This lid covers a 380 × 500 mm oil tank, carries motor, pump, valves and cooler, and must keep half a litre of dripped oil on top. Separate strips, 5 mm thick and 26 mm high, close its front and rear. Three lifting eyes on it can sling the filled unit, 91 kg.

Positions from the centre (right, back), mm:

- Tank screws, M8: 0 and ±130, ±234.5
- Motor, M8: −106 and 34, −21 and 104
- Port block, M8: 126, −174 and −106
- Filler, 30 mm bore: (−143, −198), with three M5 screws on a 41.3 mm circle, held by the lid itself
- Pipes in grommets: 21.3 mm at (−68, −122), hole 34; 17.2 mm at (54.6, −78), hole 30; 10 mm at (−16, 190), hole 30
- Pipe inside a 20 mm bore O-ring: 17.2 mm at (108, −200)

400 a year.

The lid is a shallow channel of 5 mm S235, laser cut and folded up along both long sides. The end strips are welded on to complete the tray.

Thickness comes from the filler: its M5 screws are tapped straight into the sheet, and 5 mm gives them one diameter of thread. The rims are 26 mm high overall, so they stand 21 mm above the deck. Half a litre over 370 × 490 mm is only 2.8 mm deep. The folds also stiffen the lid over the 469 mm between its two rows of screws. How far it bends when the whole unit hangs from it is to be tested.

The M8 positions have 9 mm holes. Three pipe holes are sized for their grommets. The fourth is 19.2 mm, which gives its pipe 1 mm all round and still lies inside the 20 mm O-ring.

The laser cuts all these holes in the flat blank, and only the three M5 holes are drilled and tapped afterwards.

The part in FreeCAD (millimetres):

```python
"""Lid."""

import math
import FreeCAD as App
import Part
from FreeCAD import Vector

M5 = 5
M8_CLEAR = 9
TANK_W = 380
TANK_D = 500
WALL = 3
FLANGE = 25
BAR_Y = TANK_D / 2 - WALL - FLANGE / 2
LID_SCREW_XS = (-130, 0, 130)
LID_T, RIM_H = 5, 26
FILLER, FILLER_HOLE, FILLER_CIRCLE = (-143, -198), 30, 41.3
AXIS_X = -36
FACE_Y = -77
FOOT_A = 140
FOOT_B = 125
FOOT_C = 56
FEET = [(AXIS_X + s * FOOT_A / 2, FACE_Y + FOOT_C + b) for s in (-1, 1) for b in (0, FOOT_B)]
PORT_X = -32
PORT_Z = 45
RETURN_D = 17.2
SUCTION_HOLE, RETURN_HOLE, COOLED_HOLE = 34, 30, 30
BLOCK_X = 124
BLOCK_W = 72
COLUMN = 16
OUTLET_Y = -200
PRESSURE_ROW = FACE_Y - PORT_Z
RELIEF_Y = -78
BLOCK_SCREWS = [(2, -174), (2, -106)]
SUB_W = 46
SUB_X = BLOCK_X - BLOCK_W / 2 - SUB_W / 2
NG6 = {"P": (1.25, -10.4), "A": (-7.55, 0), "T": (1.25, 10.4), "B": (9.95, 0)}  # ISO 4401-03
COOLER_AT = (184, 80)
CORE_PORTS = (105, -110)
COOLED_X = -16


def polar(r, angle):
    return r * math.cos(math.radians(angle)), r * math.sin(math.radians(angle))


def rounded_block(width, length, bottom, top, radius):
    """A block along y with its two long bottom edges rounded."""
    block = Part.makeBox(width, length, top - bottom, Vector(-width / 2, -length / 2, bottom))
    edges = [e for e in block.Edges
             if abs(e.CenterOfMass.z - bottom) < 1e-6 and abs(e.CenterOfMass.y) < 1e-6]
    return block.makeFillet(radius, edges)


def channel(width, height, t, length):
    """A folded channel along y, open to +z, with an inner radius of one thickness."""
    outer = rounded_block(width, length, 0, height, 2 * t)
    inner = rounded_block(width - 2 * t, length, t, height + t, t)
    return outer.cut(inner)


LID_SCREWS = [(x, s * BAR_Y) for s in (-1, 1) for x in LID_SCREW_XS]
FILLER_SCREWS = [polar(FILLER_CIRCLE / 2, a) for a in (90, 210, 330)]
SUCTION_AT, COOLED_AT = (AXIS_X + PORT_X, PRESSURE_ROW), (COOLED_X, COOLER_AT[1] - CORE_PORTS[1])
RETURN_AT, VALVE_RETURN_AT = (BLOCK_X - COLUMN, OUTLET_Y), (SUB_X - NG6["T"][1], RELIEF_Y)
BLOCK_BOSSES = [(BLOCK_X + x, y) for x, y in BLOCK_SCREWS]
LID_HOLES = [(M8_CLEAR, LID_SCREWS + FEET + BLOCK_BOSSES), (FILLER_HOLE, [FILLER]),
             (SUCTION_HOLE, [SUCTION_AT]), (RETURN_HOLE, [VALVE_RETURN_AT]), (RETURN_D + 2, [RETURN_AT]), (COOLED_HOLE, [COOLED_AT]),
             (M5, [(FILLER[0] + x, FILLER[1] + y) for x, y in FILLER_SCREWS])]

lid = channel(TANK_W, RIM_H, LID_T, TANK_D - 2 * LID_T)
holes = [Part.makeCylinder(d / 2, LID_T + 2, Vector(x, y, -1)) for d, places in LID_HOLES for x, y in places]

result = lid.cut(holes)
Part.show(result)
```
